Rubber tracks roll under pairs of road wheels, one at each end of a turning axle. Design the wheel. Distances run outward along the axis from the middle of the axle, in mm.

- The track's inner face lies 65 from the axis. Its drive lugs reach out to 55, and its edge is at 102.5.
- The axle's end is 17 in diameter and stops at 93. A bolt with a 30 mm washer clamps the wheel on it; together they stand 12 proud.
- The wheel must push on the inner ring of a 17 x 40 x 12 bearing, whose outer face is at 53.
- That bearing sits in a fixed tube with a 40 mm bore, which ends at 57. Mud must be kept off its seal.
- A side plate stands at 110.
- Radial load up to 2.6 kN.
- Wet grit all day; 320 a year.

The tread has to miss the lugs, so the 130 mm rim starts at 58, 3 mm outside them, and is 30 wide. The hub goes on to 94, 1 mm past the axle's end, so the washer clamps the wheel and not the axle. The bolt head still clears the side plate by 4 mm.

Inboard, a 24 mm land touches only the bearing's inner ring. Around it a 39 mm boss enters the tube's mouth with 0.5 mm of gap all round and shields the seal.

I turn it from 6061-T6 bar. On the mill, five windows leave spokes 9 mm wide, and an 8 mm dish in the outer face thins them to 22. One spoke carrying the full 2.6 kN sees 2,600 / (9 x 22) = 13 MPa. The rim works harder where the load falls between two spokes: as a beam 61 long, held at both ends, 30 wide and 7 thick, it sees (2,600 x 61 / 8) / (30 x 7² / 6) = 81 MPa. That is a third of the 240 MPa at which 6061-T6 yields, so the windows cost no needed strength and let mud out. Hard anodising protects the tread from grit.

The model, in CadQuery:

```python
"""Small wheel."""

import math
import cadquery as cq

LEAD_IN = 0.5
SMALL_R = 65
RIM_V, WHEEL_W, WHEEL_RIM, HUB_D, HUB_V = 58, 30, 7, 36, 94
SPOKES, SPOKE_W, WINDOW_R, WINDOW_CORNER, DISH = 5, 9, 22, 6, 8
WHEEL_BEARING = (17, 40, 12)
WHEEL_BEARING_V = 41
MUD_GAP = 1


def wheel_window(r):
    """The opening between two spokes, about the x axis."""
    half = math.radians(180 / SPOKES)
    outer = r - WHEEL_RIM

    def corner(radius, side):
        angle = half - math.asin(SPOKE_W / 2 / radius)
        return radius * math.cos(angle), side * radius * math.sin(angle)

    return (
        cq.Workplane("XY", origin=(0, 0, RIM_V))
        .moveTo(*corner(WINDOW_R, -1))
        .threePointArc((WINDOW_R, 0), corner(WINDOW_R, 1))
        .lineTo(*corner(outer, 1))
        .threePointArc((outer, 0), corner(outer, -1))
        .close()
        .extrude(WHEEL_W)
        .edges("|Z")
        .fillet(WINDOW_CORNER)
    )


WHEEL_BACK, WHEEL_LAND = WHEEL_BEARING_V + WHEEL_BEARING[2], 24  # it bears on the inner ring


def wheel_blank(r):
    bore, boss = WHEEL_BEARING[0] / 2, (WHEEL_BEARING[1] - MUD_GAP) / 2
    land, hub = WHEEL_LAND / 2, HUB_D / 2
    back, face = WHEEL_BACK, RIM_V + WHEEL_W
    return (
        cq.Workplane("XZ")
        .polyline([
            (bore, back + LEAD_IN),
            (bore + LEAD_IN, back),
            (land, back),
            (land, back + MUD_GAP),
            (boss - LEAD_IN, back + MUD_GAP),
            (boss, back + MUD_GAP + LEAD_IN),
            (boss, RIM_V),
            (r - 1.5, RIM_V),
            (r, RIM_V + 1.5),
            (r, face - 1.5),
            (r - 1.5, face),
            (hub, face),
            (hub, HUB_V - 1.5),
            (hub - 1.5, HUB_V),
            (bore + LEAD_IN, HUB_V),
            (bore, HUB_V - LEAD_IN),
        ])
        .close()
        .revolve(360, (0, 0, 0), (0, 1, 0))
    )


r = SMALL_R

wheel = wheel_blank(r)

window = wheel_window(r)
for k in range(SPOKES):
    wheel = wheel.cut(window.rotate((0, 0, 0), (0, 0, 1), k * 360 / SPOKES))

dish = (
    cq.Workplane("XY", origin=(0, 0, RIM_V + WHEEL_W))
    .circle(r - WHEEL_RIM)
    .circle(HUB_D / 2)
    .extrude(-DISH)
)

result = wheel.cut(dish)
```
